This post carries one side of a server-aisle portal; 1,200 a year, left and right alike. From the floor and the post's centreline, the outer side takes beam studs (shank 8, head 16 mm) in columns 45 mm apart at 1,984, 2,116, 2,248 and 2,380 mm, with M8 screws in those columns every 66 mm from 2,027 to 2,357 mm, and front and back take M8 screws 20 mm toward the aisle at the stud heights. Header bars 80 mm deep end 80 mm inboard of the beams; their brackets and the cover's need M6 threads 45 mm apart at 1,973.5, 2,013.5, 2,150.9, 2,230.9, 2,283.3 and 2,323.3 mm, and the foot needs M8 threads 40 mm apart at 24 mm on both sides and M6 threads 45 mm apart at 34 mm front and back. One of those at the back takes the earth lead, which bonds the frame through the post. It bears 1,430 N down and 125 N sideways at the foot, below a cover at 2,425.8 mm.

Two stud columns with 17 mm entry holes span 62 mm, and an 80 mm square tube with 5 mm corners has 70 mm of flat. That also brings its faces flush with the header bars. I take S235 with a 1.8 mm wall, cut to 2,425 mm so that it stays under the cover.

The studs enter keyholes and drop 15 mm into 8.5 mm slots. The sideways load gives about 250 N m near the lowest keyholes, where the section modulus is about 10,000 mm³: 25 MPa.

The wall is too thin for threads and closed behind, so every screw place is a hexagonal hole for a blind rivet nut. The holes are milled, with relieved corners to admit the nut's sharp edges. The M6 foot holes and the riser holes are on both front and back, so one post turned half round serves the other side. Nuts go in before the powder coat, so that they touch bare steel, and their threads are plugged while it is sprayed. One M6 foot nut on the front and one on the back also get a 16 mm masked pad, so that the earth lead finds a bare seat whichever way round the post stands.

The part in CadQuery (millimetres):

```python
"""Upright."""

from math import sqrt
import cadquery as cq

HEIGHT = 2427
POST_H = 2425
TUBE, TUBE_R = 80, 5
WALL = 1.8
CAP_T = 1.2  # the endcaps hang on the top crossbar by their flanges
LOWER_Z = 1996  # middle of the lower crossbar
TOP_Z = HEIGHT - CAP_T - TUBE / 2  # middle of the top crossbar
HEADER_Z = (LOWER_Z + TOP_Z) / 2
GAUGE = (-22.5, 22.5)  # two rows of fixings on a tube's face
HEX = {6: 9, 8: 11}
RELIEF_R, RELIEF_PAST = 1.5, 0.05  # corner reliefs let the sharp body in; its head hides them
NUT_HEAD = 0.5
SEAT = TUBE / 2 + NUT_HEAD  # what is screwed to a tube bears on its nuts' heads
BEAM_TOP, BEAM_PITCH, BEAM_NUT_DROP = 2380, 132, 23
BEAM_Z = [BEAM_TOP - i * BEAM_PITCH for i in range(4)]  # where a stud rests in its keyhole
BEAM_NUT_Z = [BEAM_TOP - BEAM_NUT_DROP - i * BEAM_PITCH / 2 for i in range(6)]
KEY_EYE, KEY_SLOT, KEY_DROP, KEY_BLEND = 17, 8.5, 15, 8
RISER_X = 20
JOINT_T = 4
JOINT_ROWS = (22, 62)
LOWER_HEEL = LOWER_Z - SEAT - JOINT_T  # the lower brackets' legs rise inside their crossbar
TOP_HEEL = TOP_Z - SEAT  # the upper ones' legs hang down in the header
JAMB_HOLES = (-40, 40)
FLOOR_Y, FLOOR_SCREW_Z = (-20, 20), 24
DOOR_SCREW_Z = 34


def grid(xs, ys):
    return [(x, y) for x in xs for y in ys]


FRONT = cq.Plane(origin=(0, -TUBE / 2, 0), xDir=(1, 0, 0), normal=(0, -1, 0))
INNER = cq.Plane(origin=(TUBE / 2, 0, 0), xDir=(0, 1, 0), normal=(1, 0, 0))
BACK = cq.Plane(origin=(0, TUBE / 2, 0), xDir=(-1, 0, 0), normal=(0, 1, 0))
OUTER = cq.Plane(origin=(-TUBE / 2, 0, 0), xDir=(0, -1, 0), normal=(-1, 0, 0))
POST_NUTS = [
    (OUTER, 8, grid(GAUGE, BEAM_NUT_Z)),
    (FRONT, 8, grid([RISER_X], BEAM_Z)),
    (BACK, 8, grid([-RISER_X], BEAM_Z)),  # one upright serves left and right
    *[(wall, 8, grid(FLOOR_Y, [FLOOR_SCREW_Z])) for wall in (OUTER, INNER)],
    *[(wall, 6, grid(GAUGE, [DOOR_SCREW_Z])) for wall in (FRONT, BACK)],
    (INNER, 6, grid(GAUGE, [z for row in JOINT_ROWS for z in (LOWER_HEEL + row, TOP_HEEL - row)])),
    (INNER, 6, grid(GAUGE, [HEADER_Z + up for up in JAMB_HOLES])),
]
KEYHOLES = grid(GAUGE, BEAM_Z)


def relief_centre(flats):
    return flats / sqrt(3) + RELIEF_PAST - RELIEF_R


def nut_hole(flats):
    return (
        cq.Workplane("XY")
        .polygon(6, 2 * flats / sqrt(3))
        .extrude(-WALL)
        .polarArray(relief_centre(flats), 0, 360, 6)
        .circle(RELIEF_R)
        .extrude(-WALL)
        .rotate((0, 0, 0), (0, 0, 1), 30)
    )


def keyhole():
    neck = cq.selectors.BoxSelector((-KEY_SLOT, 1, -WALL), (KEY_SLOT, KEY_DROP - 1, 0))
    return (
        cq.Workplane("XY")
        .moveTo(0, KEY_DROP / 2)
        .slot2D(KEY_DROP + KEY_SLOT, KEY_SLOT, 90)
        .extrude(-WALL)
        .moveTo(0, KEY_DROP)
        .circle(KEY_EYE / 2)
        .extrude(-WALL)
        .edges("|Z")
        .edges(neck)
        .fillet(KEY_BLEND)
    )


def punches(wall, places, hole):
    """The hole's cutter at each place on a tube's wall."""
    cutter = hole.val()
    return cq.Workplane(wall).pushPoints(places).eachpoint(lambda loc: cutter.moved(loc), True)


def tube(length, nuts):
    """Square tube with hexagonal holes for its rivet nuts."""
    bar = (
        cq.Workplane("XY")
        .rect(TUBE, TUBE)
        .extrude(length)
        .edges("|Z")
        .fillet(TUBE_R)
        .faces("<Z or >Z")
        .shell(-WALL)
    )
    for wall, thread, places in nuts:
        bar = bar.cut(punches(wall, places, nut_hole(HEX[thread])))
    return bar


upright = tube(POST_H, POST_NUTS).cut(punches(OUTER, KEYHOLES, keyhole()))

result = upright
```
